The spray gun's bracket has to come off a robot's wrist and go back in exactly the same place. Design the piece between them. Datum: the wrist's mounting face, z = 0, with z toward the gun.

- Wrist: ISO 9409-1-50-4-M6, 63 mm across; recess 31.5 H7, 6 mm deep; four M6 threads on a 50 mm circle at 45°; a 6 mm dowel at x = 0, y = 25 that stands out by 6 mm.
- Bracket: aluminium plate, 15 mm thick in y and centred there, reaching from 20 mm on one side of the axis to 24 mm on the other in x. It stands upright on the piece.
- The screws are tightened from the gun's side with the bracket in place.
- Tool mass 5 kg, centre of mass 150 mm ahead of z = 0.
- Solvent and paint. 60 a year.

A turned disc of 6061-T6 fits the round interface and can be welded to the aluminium bracket. It is 66 mm across and 10 thick.

A spigot 5 mm long and 0.04 mm under the recess centres it; the recess is 6 mm deep, so the faces meet first. A reamed hole for the dowel sets the angle. It is 7 mm deep and stays blind, which keeps paint out.

The four screw holes lie at 45°, so the heads stand 5 mm clear of the bracket's sides. That leaves room for a small weld and a key. The weld pulls the disc out of flat, so its seating face and spigot are first turned with 1 mm to spare. They are milled to size and the holes are drilled in one clamping after welding, when the disc has finished moving.

The tool's weight bends the joint with 5 × 9.81 × 0.15 = 7.4 N m. Even across the bracket's thin side that is 4.5 MPa, which welded aluminium carries easily.

The model, in FreeCAD:

```python
"""Gun adapter."""

import math
import FreeCAD as App
import Part
from FreeCAD import Vector

CLEARANCE = {3: 3.4, 4: 4.5, 5: 5.5, 6: 6.6, 8: 9, 10: 11, 12: 13.5, 16: 17.5, 20: 22}
SLIP = 0.04  # off a spigot that slides into its bore
LEAD = 0.4  # lead-in of bores and spigots


def polar(r, angle):
    return r * math.cos(math.radians(angle)), r * math.sin(math.radians(angle))


def circle(d, count, start=0):
    return [polar(d / 2, start + 360 * k / count) for k in range(count)]


def drilled(z, spots, d, depth):
    """Cylinders to cut, from z upwards."""
    return [Part.makeCylinder(d / 2, depth, Vector(x, y, z)) for x, y in spots]


def chamfered(profile):
    """The points (radius, 0, z) of a profile of corners (diameter, z); (diameter, z, c) is chamfered by c."""
    corners = []
    for before, here, after in zip(profile[-1:] + profile[:-1], profile, profile[1:] + profile[:1]):
        p = Vector(here[0] / 2, 0, here[1])
        if len(here) == 3:
            for q in (before, after):
                way = (Vector(q[0] / 2, 0, q[1]) - p).normalize()
                corners.append(p + way * here[2])
        else:
            corners.append(p)
    return corners


def turned(profile):
    points = chamfered(profile)
    outline = Part.Face(Part.makePolygon(points + points[:1]))
    return outline.revolve(Vector(0, 0, 0), Vector(0, 0, 1), 360)


TOOL_THREADS = circle(50, 4, 45)
TOOL_DOWEL = [(0, 25)]
ADAPTER_T = 10
ADAPTER = [(0, -5), (31.5 - SLIP, -5, LEAD), (31.5 - SLIP, 0), (66, 0, LEAD), (66, ADAPTER_T, 1), (0, ADAPTER_T)]
ADAPTER_HOLES = drilled(0, TOOL_THREADS, CLEARANCE[6], ADAPTER_T) + drilled(0, TOOL_DOWEL, 6, 7)

result = turned(ADAPTER).cut(ADAPTER_HOLES)
Part.show(result)
```
